The steering arm of a walk-behind truck folds down on a hinge pin. Two of these parts stand on a swivelling steel disc and hold the pin.

Measured from the hinge axis:
- The disc's top is 50 mm below. The disc is 112 mm in diameter, with its centre 12 mm behind.
- The hinge pin is 15.94 mm in diameter. The two parts stand 61.2 mm apart, inside to inside.
- An 8 mm spring peg is pressed through both, 25.5 mm ahead and 36 mm below.
- A curved sheet closes the front between them, and its upper edge, 45 mm above the hinge, stops the arm when it is upright. Its outside runs at 46 mm radius about the hinge, then straight down.
- A hand pushes the upright arm forwards with 400 N, 420 mm above the hinge.
- A switch and a spring fill the space inside, so the foot can be reached only from outside.
- 120 a year.

The push acts in the plane of the arm's swing, so an upright plate is enough. I cut it from 9.53 mm S235 and weld its foot to the disc along the outside, where a torch can reach.

The hand's push makes 400 x 470 mm = 188 N m at the disc, or 94 N m for each ear. About 78 mm of the foot stands on the disc, which gives only 10 MPa in the plate. The weld is the weaker section: a 6 mm fillet finds room for its full leg over some 60 mm of the disc, and its 4.2 mm throat takes 94 N m / (4.2 x 60² / 6 mm³) = 37 MPa. S235 bears that easily, and the curved sheet keeps the ear from leaning over on its one seam.

The front follows the 46 mm radius about the hinge, so the curved sheet lies flush between the ears and can be welded to them. These welds hold the arm's stop, with 400 N x 420 / 45 = 3.7 kN, so they run along the whole edge. The foot runs from 46 mm ahead of the hinge to 50 mm behind it.

The hinge bore is reamed to 16 mm, for 0.06 mm of play on the pin. The seam on one side pulls the ears over a little, so the holes for pin and peg are cut undersize and reamed in line through both ears after welding. The peg's 8 mm hole keeps 10 mm of metal above the foot.

The model, in build123d:

```python
"""Tiller ear, drawn lying flat with the hinge axis at the origin: x runs backwards, y up, and the thickness along Z."""

import math
from functools import cache
from build123d import *

T10 = 9.53
Z = Vector(0, 0, 1)
DISC_TOP = 900
HINGE_Z = 950
HINGE_D = 16
EAR_R = 46
COIL_R = 19
COIL_WIRE = 5
SPRING_PEG, EAR_PEG = [(-COIL_R - COIL_WIRE / 2 - 4, z) for z in (20, -36)]


def contour(points, closed=True):
    """Lines through (x, y) points; a point (x, y, r) is a corner rounded to r."""
    spots, corners = [Vector(*p[:2]) for p in points], []
    for k, (p, here) in enumerate(zip(points, spots)):
        if len(p) < 3:
            corners.append((here, None, here))
            continue
        back, ahead = (spots[k - 1] - here).normalized(), (spots[(k + 1) % len(spots)] - here).normalized()
        half = math.radians(back.get_angle(ahead)) / 2
        reach = p[2] / math.tan(half)
        corners.append((here + back * reach, here + (back + ahead).normalized() * (p[2] / math.sin(half) - p[2]), here + ahead * reach))
    edges = []
    for k, (start, middle, end) in enumerate(corners):
        if middle is not None:
            edges.append(Edge.make_three_point_arc(start, middle, end))
        following = corners[(k + 1) % len(corners)][0]
        if (closed or k + 1 < len(corners)) and (following - end).length > 1e-4:
            edges.append(Edge.make_line(end, following))
    return Wire(edges)


def outline(points):
    """The face inside a contour, looking up."""
    face = Face(contour(points))
    return face if face.normal_at().Z > 0 else -face


def pegs(d, starts, way, length, mode=Mode.ADD):
    add([Solid.make_cylinder(d / 2, length, Plane(start, z_dir=way)) for start in starts], mode=mode)


def holes(d, starts, way=Z, depth=200):
    pegs(d, starts, way, depth, Mode.SUBTRACT)


def flat(points, thickness, bores=()):
    """A cut plate: its outline, and (diameter, centres) of the holes through it."""
    with BuildPart() as part:
        extrude(outline(points), thickness)
        for d, centres in bores:
            holes(d, centres)
    return part.part


EAR_FOOT = DISC_TOP - HINGE_Z
EAR = [(-EAR_R, EAR_FOOT), (50, EAR_FOOT), (50, EAR_FOOT + 16), (36, EAR_FOOT + 22, 12), (EAR_R - 4, EAR_R, 38), (-EAR_R, EAR_R, EAR_R)]


@cache
def make_tiller_ear():
    return flat(EAR, T10, [(HINGE_D, [(0, 0)]), (8, [EAR_PEG])])


result = make_tiller_ear()
```
